The right wheel of a robot vacuum trails on a sprung arm, and this part, 100,000 a year, is that arm and the dust-tight housing of its gears. From the axle (x forward, y up, z outward from the motor's seat) it takes 2 x 14 mm gear pins at (22.8, 0) and (39.9, -5.6) from z = 1, a motor at (49, 3) with a 6.4 mm pilot and M2.5 holes 17 mm apart along -47°, gears of 37, 29.6 and 20.7 mm between z = 3 and 13, and a lid at z = 14 with holes at (-22.7, 0), (28, 20.6) and (55.4, -12.4). It swings 23° on a 4 mm pin at (69, 0) between walls at z = -0.5 and 18.5, while a spring loop of 5.4 mm bore pulls back with 14.4 N at (69, 33.5, 8), and stall puts 56 N at z = 5.5 and 19 N at z = 10.8 on the first pin.

One moulding can be both gearbox and arm, which keeps the shaft centres and the pivot in one tool. PC-ABS is stiff enough and shrinks little. All pins are parallel, so the mould opens straight along them.

The walls are 1.8 mm thick at the rim and clear the largest gear by about 0.4 mm. The 2 mm floor lets an M2.5 x 5 screw reach 3 mm into the motor. The first pin's seat takes about 45 N of the stall load on 2 x 1.6 mm, or 14 MPa.

The pivot boss is 18.7 mm long, with 0.15 mm of play at each wall. Its bore grips the pin over 8 mm in the middle and opens toward both ends for draft. A 7 mm wide horn carries a 5.2 mm peg for the spring. Near its root the moment is 14.4 x 29 = 418 N mm, under 13 MPa on the 4.2 mm plate alone, and two ribs lower that. Three bosses take 2.2 mm thread-forming screws.

The model, in FreeCAD:

```python
"""Right arm case."""

from math import acos, atan2, cos, degrees, dist, radians, sin, tan
import FreeCAD as App
import Part
from FreeCAD import Vector

DRAFT, RIB_DRAFT = 1, 0.6
WALL, CASE_WALL = 2, 1.8
SMALL = 2.2  # thread-forming screws
PILOT = {SMALL: 1.74}
BOSS = {SMALL: 5.2}
PIN_FIT = 0.99
PINION_TEETH = 10
PINION_M = 0.5
MOTOR_PCD = 17
MOTOR_PILOT = 6.4
GEAR_PIN, LAYER_Z = 2, 3
ARM_X = 91.5
ARM_L = 69
WHEEL_STAGES = [(0.8, 45, 12), (0.6, 48, 12), (PINION_M, 40, PINION_TEETH)]  # module, wheel, pinion: 60 to 1
ARM_MOTOR, ARM_DEEP, ARM_R = (49, 3), 14, 20.8
ARM_EARS = [(-22.7, 0), (28, 20.6), (55.4, -12.4)]
PIVOT_D = 4
HORN_L = 33.5
HORN_W = 7
SPRING_PEG_D = 5.2
WELL_X = (91, 110, 130)


def polar(r, angle, about=(0, 0)):
    return about[0] + r * cos(radians(angle)), about[1] + r * sin(radians(angle))


def bearing_to(a, b):
    return degrees(atan2(b[1] - a[1], b[0] - a[0]))


def inset(z0, z1, lean):
    """How far a drafted side leans in between z0 and z1."""
    return abs(z1 - z0) * tan(radians(lean))


def frustum(at, r0, r1, z0, z1):
    """A round bar of radius r0 at z0 and r1 at z1."""
    base, way = Vector(at[0], at[1], z0), Vector(0, 0, 1 if z1 > z0 else -1)
    if abs(r0 - r1) < 1e-9:
        return Part.makeCylinder(r0, abs(z1 - z0), base, way)
    return Part.makeCone(r0, r1, abs(z1 - z0), base, way)


def rect(x0, x1, y0, y1, z0, z1, lean=DRAFT):
    """A block that narrows toward z1 by the draft angle."""
    x0, x1 = sorted((x0, x1))
    wires = []
    for z, i in (z0, 0), (z1, inset(z0, z1, lean)):
        corners = [(x0 + i, y0 + i), (x1 - i, y0 + i), (x1 - i, y1 - i), (x0 + i, y1 - i), (x0 + i, y0 + i)]
        wires.append(Part.makePolygon([Vector(x, y, z) for x, y in corners]))
    return Part.makeLoft(wires, True, True)


def disc(at, d, z0, z1, lean=DRAFT):
    """A round pad that narrows toward z1 by the draft angle."""
    return frustum(at, d / 2, d / 2 - inset(z0, z1, lean), z0, z1)


def belt_wire(circles, grow, z):
    """The outline of a belt laid anticlockwise round (centre, radius) circles."""
    leaves = [bearing_to(a, b) - degrees(acos((ra - rb) / dist(a, b))) for (a, ra), (b, rb) in zip(circles, circles[1:] + circles[:1])]
    arcs = []
    for (at, r), start, end in zip(circles, leaves[-1:] + leaves[:-1], leaves):
        angles = start, start + (end - start) % 360 / 2, end
        arcs.append([Vector(*polar(r + grow, a, at), z) for a in angles])
    edges = []
    for arc, following in zip(arcs, arcs[1:] + arcs[:1]):
        edges.append(Part.Arc(*arc).toShape())
        edges.append(Part.LineSegment(arc[2], following[0]).toShape())
    return Part.Wire(edges)


def belt(circles, grow, z0, z1, lean=DRAFT):
    """A belt-shaped solid that narrows toward z1 by the draft angle."""
    return Part.makeLoft([belt_wire(circles, grow, z0), belt_wire(circles, grow - inset(z0, z1, lean), z1)], True, True)


def bores(places, d, z0, z1, lead=0.3, lean=0):
    """Cored holes from their mouth at z0, which has a lead-in, to z1."""
    way = 1 if z1 > z0 else -1
    pins = []
    for at in places:
        if lead:
            pins.append(frustum(at, d / 2 + lead, d / 2, z0, z0 + way * lead))
        pins.append(frustum(at, d / 2, d / 2 - inset(z0, z1, lean), z0 + way * lead, z1))
    return pins


def pilots(places, screw, z0, z1, lead=0.3):
    return bores(places, PILOT[screw], z0, z1, lead, RIB_DRAFT)


def seat(at, d, z0, z1, land):
    """A bore that is parallel over its land at z1, and opens with draft toward its mouth at z0."""
    way = 1 if z1 > z0 else -1
    mouth = d / 2 + 0.015 * (abs(z1 - z0) - land)
    return [
        frustum(at, mouth + 0.3, mouth, z0, z0 + way * 0.3),
        frustum(at, mouth, d / 2, z0 + way * 0.3, z1 - way * land),
        frustum(at, d / 2, d / 2, z1 - way * land, z1),
    ]


def bosses(places, screw, z0, z1):
    return [disc(at, BOSS[screw] + 0.012 * abs(z1 - z0), z0, z1, RIB_DRAFT) for at in places]


def centres(stage):
    return stage[0] * (stage[1] + stage[2]) / 2


def motor_holes(at, turn):
    return [polar(MOTOR_PCD / 2, turn + a, at) for a in (0, 180)]


O = (0, 0)
PIVOT = (ARM_L, 0)
HORN_TIP = (ARM_L, HORN_L)
ARM_SECOND = (centres(WHEEL_STAGES[0]), 0)
ARM_SPAN = dist(ARM_SECOND, ARM_MOTOR)
ARM_KINK = degrees(acos((centres(WHEEL_STAGES[1]) ** 2 + ARM_SPAN ** 2 - centres(WHEEL_STAGES[2]) ** 2) / (2 * centres(WHEEL_STAGES[1]) * ARM_SPAN)))
ARM_FIRST = polar(centres(WHEEL_STAGES[1]), bearing_to(ARM_SECOND, ARM_MOTOR) - ARM_KINK, ARM_SECOND)
ARM_CIRCLES = [(O, ARM_R), (ARM_FIRST, 14.2), (ARM_MOTOR, 14.4)]
ARM_MOTOR_TURN = bearing_to(ARM_MOTOR, ARM_FIRST) + 90


def make_right_arm_case():
    case = belt(ARM_CIRCLES, 0.15, 0, ARM_DEEP, RIB_DRAFT)
    pads = bosses(ARM_EARS, SMALL, 0, ARM_DEEP)
    pads.append(rect(ARM_MOTOR[0] + 10, ARM_L, -3, 9, 0, 3))
    pads.append(belt([(PIVOT, HORN_W / 2), (HORN_TIP, HORN_W / 2)], 0, 0, 4.2))  # spring horn, a channel
    pads.append(rect(ARM_MOTOR[0] + 12, ARM_L, -1.2, 1.2, 1, ARM_DEEP - 1, RIB_DRAFT))
    pads += [rect(ARM_L + s * 1.6, ARM_L + s * (HORN_W / 2 - 0.2), 0, HORN_L - 12, 1, 9, RIB_DRAFT) for s in (1, -1)]
    pads.append(disc(PIVOT, 9, 0, WELL_X[1] - ARM_X - 0.15, RIB_DRAFT))
    pads.append(disc(PIVOT, 7, 0, WELL_X[0] - ARM_X + 0.15, 0))
    pads.append(disc(HORN_TIP, SPRING_PEG_D, 1, 12))
    for pad in pads:
        case = case.fuse(pad)
    case = case.removeSplitter()
    case = case.cut(belt(ARM_CIRCLES, -CASE_WALL, ARM_DEEP, WALL, RIB_DRAFT))

    top = LAYER_Z - 0.2
    ring = disc(O, 9, 1, top).cut(frustum(O, 3, 3 + inset(1, top, DRAFT), 1, top))
    for pad in [ring, *(disc(at, 5, 1, top) for at in (ARM_FIRST, ARM_SECOND))]:
        case = case.fuse(pad)
    case = case.removeSplitter()

    holes = bores([ARM_FIRST, ARM_SECOND], GEAR_PIN * PIN_FIT, LAYER_Z - 0.2, 1, 0.2)
    holes += bores([ARM_MOTOR], MOTOR_PILOT + 0.2, 0, WALL)
    holes += bores(motor_holes(ARM_MOTOR, ARM_MOTOR_TURN), 2.8, 0, WALL, 0)
    holes += pilots(ARM_EARS, SMALL, ARM_DEEP, 3)
    for face in WELL_X[0] - ARM_X + 0.15, WELL_X[1] - ARM_X - 0.15:
        holes += seat(PIVOT, PIVOT_D * PIN_FIT, face, 9, 4)
    for hole in holes:
        case = case.cut(hole)
    return case.removeSplitter()


result = make_right_arm_case()
Part.show(result)
```
